In a soft closer, this piece links a drawer's striker to a spring-loaded carriage. It must grip the striker while the drawer closes, let it go after 40 mm of opening, and then hold the carriage against 12 N until the striker returns. If the carriage has run home empty, one push of the drawer must restore the grip.

Datum: the pivot; x inward from the closet panel, y back, z up from the housing's top.
- Pivot pin: 3 mm, under a deck at z 2.8. A carriage wall at y 5.1 limits the turning.
- The piece turns 18°, its front end toward the panel.
- Striker: 8 mm long in y, outer face at x 7.2, with a toe that reaches x 12.5, all above z 0.6.
- Housing prong: inner edge at x 1.5, 2.5 mm deep. Its front end is rounded to 18 mm about a point 0.9 mm beside the pivot.
- Slideway beside the prong: open from x 1.5 to x 13, floor at z -2.5.
- Height available: z 9.
- Greased, indoors; 20,000 a year.

Gripping, hooking and resetting need a stiff side and a springy side in one piece, so I mould it in acetal, which bends repeatedly and slides well.

A stiff horn behind the striker reaches x 12.5. The returning toe strikes its tip, where the lever is longest and the force to unhook is least.

In front of the striker stands a leaf 22 mm long and 1.8 mm thick, which reaches 1.8 mm into the striker's path. Its flank is a ramp. When the carriage has run home empty, the striker bends the leaf aside and drops in behind it. The strain is 1.5 × 1.8 × 1.8 / 22² = 1.0%, which acetal bears.

Below the beam a keel runs along the prong. With the latch turned 18° it hooks round the prong's rounded end and laps it by 5.5 mm. The hub is 2.4 mm thick, to turn freely under the deck, and its heel meets the carriage wall at the end of the turn.

CAD program (CadQuery, mm):

```python
"""Left latch, drawn as it grips the dog, which is the drawer's striker. The origin is on the pivot's axis, 4.4 below the
housing's top, so z here is 4.4 more than in the brief. The dog sits between a stiff horn and a sprung leaf. The leaf's flank is a ramp: a returning dog turns a half-parked
latch aside with it, and bends it aside to get back into a latch that has run home empty."""

import math

import cadquery as cq

GAP = 0.2  # running clearance of mouldings
DRAFT = 1
BALL_D = 4
SIDE_ROLLER_D = 3
GUIDE_D = 11.5
PLAY, SIDE_PLAY = 0.1, 0.16  # in the drawer's slide: up and down; from side to side
CAB_T, MID_T = 1.9, 1.52
DRAWER_T = 1.21
AXIS_X = 37
MID_INSIDE = GUIDE_D + CAB_T + SIDE_ROLLER_D + SIDE_PLAY
BALL_X = MID_INSIDE / 2 + MID_T + (BALL_D + PLAY) / 2
DRAWER_HALF = BALL_X + BALL_D / 2 + PLAY / 2 + DRAWER_T
TOE_X = 26
DOG_X = AXIS_X - DRAWER_HALF - DRAWER_T
PLATE_T = 2.5
RIB = 1.6
PLATE_TOP = CAB_T + PLATE_T
SLIDEWAY_X = (15, 26.5)
PIVOT_X = 13.5
PARK_ANGLE = 18
NOSE_Y = -33
PIVOT_D, HUB_R, HUB_T, LATCH_H, BEAM_X = 3, 4, 2.4, 6.4, (0.8, 3.6)
SOLE_Z, RIDE_Z = CAB_T + GAP / 2, PLATE_TOP + GAP  # undersides: in the slideway, and over the housing
HORN_Y, HORN_X, HORN_BEVEL = (2, 5), TOE_X - PIVOT_X, 1.2  # the dog's toe strikes its tip, for a long lever
LEAF_ROOT = -29.5
LEAF_Y = -7.5
LEAF_T = 1.8
LEAF_SLOT = 1.1
LEAF_HEAD = 2.8
LEAF_X = DOG_X - PIVOT_X + 1.8  # the leaf's tip reaches so far into the dog's path
CATCH_R = 18  # the keel laps the catch by 3.5 when the dog lets go, and by 5.5 parked
PAST_CENTRE = 0.9  # the catch curves about a point beside the pivot, so the springs keep it hooked
DECK_W = 5.6

(outer, inner), (face, back) = BEAM_X, HORN_Y
root = inner + LEAF_SLOT
horn = [(inner, face), (HORN_X, face), (HORN_X - HORN_BEVEL, back), (inner, back)]
park = math.radians(PARK_ANGLE)
heel = [(x * math.cos(park) - back * math.sin(park), x * math.sin(park) + back * math.cos(park))
        for x in (0, -DECK_W)]  # meets the carriage when parked

# the leaf's inner flank runs straight to the tip; the head is added to it
neck_x, neck_y = LEAF_X - LEAF_T - 2 * GAP, LEAF_Y - HUB_R
flank_x = root + (neck_x - root) * (LEAF_Y - LEAF_ROOT) / (neck_y - LEAF_ROOT)
hairpin = (
    cq.Sketch()
    .polygon([(inner, -HUB_R), (outer, -HUB_R), (outer, NOSE_Y), (root, NOSE_Y), (root + LEAF_T, LEAF_ROOT),
              (LEAF_X, LEAF_Y), (flank_x, LEAF_Y), (root, LEAF_ROOT), (inner, LEAF_ROOT), (inner, -HUB_R)])
    .vertices(cq.selectors.BoxSelector((inner - 0.1, LEAF_ROOT - 0.1, -1), (root + 0.1, LEAF_ROOT + 0.1, 1)))
    .fillet(LEAF_SLOT / 2 - GAP / 2)
)
beam = cq.Workplane("XY", origin=(0, 0, RIDE_Z)).placeSketch(hairpin).extrude(LATCH_H, taper=DRAFT / 2)

head_x = LEAF_X - LEAF_HEAD
head = (
    cq.Workplane("XY", origin=(0, 0, RIDE_Z))
    .polyline([(head_x, LEAF_Y), (2 * neck_x - head_x, 2 * neck_y - LEAF_Y), (LEAF_X - LEAF_T / 2, LEAF_Y)])
    .close()
    .extrude(LATCH_H, taper=DRAFT / 2)
)

horn_top = cq.Workplane("XY", origin=(0, 0, RIDE_Z)).polyline(horn).close().extrude(LATCH_H, taper=DRAFT / 2)

# the hub lies under the carriage's deck
hub = (
    cq.Workplane("XY", origin=(0, 0, RIDE_Z))
    .polyline([(sum(BEAM_X) / 2, -3 * HUB_R), (inner + RIB, back - GAP), (0, back), *heel, (-HUB_R, -HUB_R)])
    .close()
    .moveTo(0, 0)
    .circle((PIVOT_D + GAP) / 2)
    .extrude(HUB_T)
)

# a keel runs along the outer prong, and hooks round its end
keel_x = SLIDEWAY_X[0] + GAP - PIVOT_X
keel = (
    cq.Workplane("XY", origin=(keel_x, LEAF_ROOT, SOLE_Z))
    .box(inner - keel_x, -LEAF_ROOT, RIDE_Z - SOLE_Z, centered=False)
    .cut(cq.Workplane("XY", origin=(PAST_CENTRE, 0, SOLE_Z - 1)).circle(CATCH_R).extrude(RIDE_Z - SOLE_Z + 2))
)
horn_keel = cq.Workplane("XY", origin=(0, 0, SOLE_Z)).polyline(horn).close().extrude(RIDE_Z - SOLE_Z)

result = beam.union(head).union(hub).union(horn_top).union(keel).union(horn_keel)
```
